Keep settled mist out of a robot's display head, at the joint of its removable rear cover.

All sizes from the middle of the joint, in its plane:
- a flat steel frame, 191.6 wide, from 56 below the middle to 58.8 above it, with an opening of 165.6 × 80, corners R8
- the cover, 194 × 118
- six M4 screws at (±88, ±48) and (0, ±48), each with a stop washer 10 across and 1 thick between frame and cover

The washers set the gap, so the seal has to work at 1 mm. Water runs down outside it, and the cover comes off for service many times. One per head, 500 a year.

Soft closed-cell EPDM foam, 1.5 thick, is squeezed by a third when the screws pull the cover down on the 1 mm washers. That closes small unevenness in sheet metal without bowing the cover between screws.

The ring is 191.6 × 112, which keeps it 3 mm inside the cover's upper and lower edges. Water from the head's roof can still enter the 1 mm gap at the upper edge and run along the foam, whose closed cells don't soak it up. Its opening matches the frame's, so the ring seals over its whole width: 13 at the sides, 16 above and below. Only the frame's uppermost 2.8 stays bare.

The screw holes are 10.4, to pass the stop washers; foam under a washer would spoil the fixed gap. That leaves 2.8 of foam above and below the middle holes, and 2.6 between the corner holes and the outer edge, the narrowest places in the seal. It is laser-cut from sheet, as 500 a year don't call for a die.

The part in build123d (millimetres):

```python
"""Head gasket."""

import math
from build123d import *

SKIN = 1.2  # sheet of the head's sides and cover
GASKET_T = 1.5
HEAD_W = 194
HEAD_H = 105
HEAD_LOW, HEAD_HIGH = (-77, 91), (-42, 33)  # the head's front and rear edge, at its floor and its roof, from the middle of the tube that carries it
BACK_INSET = 4
BACK_RIM = (13, 16)
BACK_SCREWS = (176, 96)
CUT = Mode.SUBTRACT


def corners(w, h, x=0, y=0):
    return [(x + i * w / 2, y + j * h / 2) for j in (-1, 1) for i in (1, -1)]


def sloped(low, high, way):
    """The plane of the head's front (way -1) or back (way 1), with its origin half way up."""
    lean = math.atan2(abs(high - low), HEAD_H)
    return Plane((0, (low + high) / 2, HEAD_H / 2), x_dir=(-way, 0, 0), z_dir=(0, way * math.cos(lean), math.sin(lean))), HEAD_H / math.cos(lean)


BACK, BACK_H = sloped(HEAD_LOW[1], HEAD_HIGH[1], 1)
COVER_SCREWS = corners(*BACK_SCREWS) + [(0, s * BACK_SCREWS[1] / 2) for s in (1, -1)]  # the middle pair keeps the cover down on its gasket


def holes(d, spots, plane=Plane.XY, depth=2000, align=Align.CENTER):
    """Round holes square to the plane, in the part being built."""
    with Locations(*[plane.location * Pos(*p) for p in spots]):
        Cylinder(d / 2, depth, align=align, mode=CUT)


def rounded(w, h, r, x=0, y=0, plane=Plane.XY):
    with BuildSketch(plane, mode=Mode.PRIVATE) as outline:
        with Locations((x, y)):
            RectangleRounded(w, h, r)
    return outline.sketch


t = GASKET_T
screw = 10.4
rise = 0

w, h = HEAD_W - 2 * SKIN, BACK_H - 2 * BACK_INSET
with BuildPart() as part:
    extrude(rounded(w, h + rise, 1, 0, rise / 2), t)
    extrude(rounded(w - 2 * BACK_RIM[0], h - 2 * BACK_RIM[1], 8), t, mode=CUT)
    holes(screw, COVER_SCREWS)

result = part.part
```
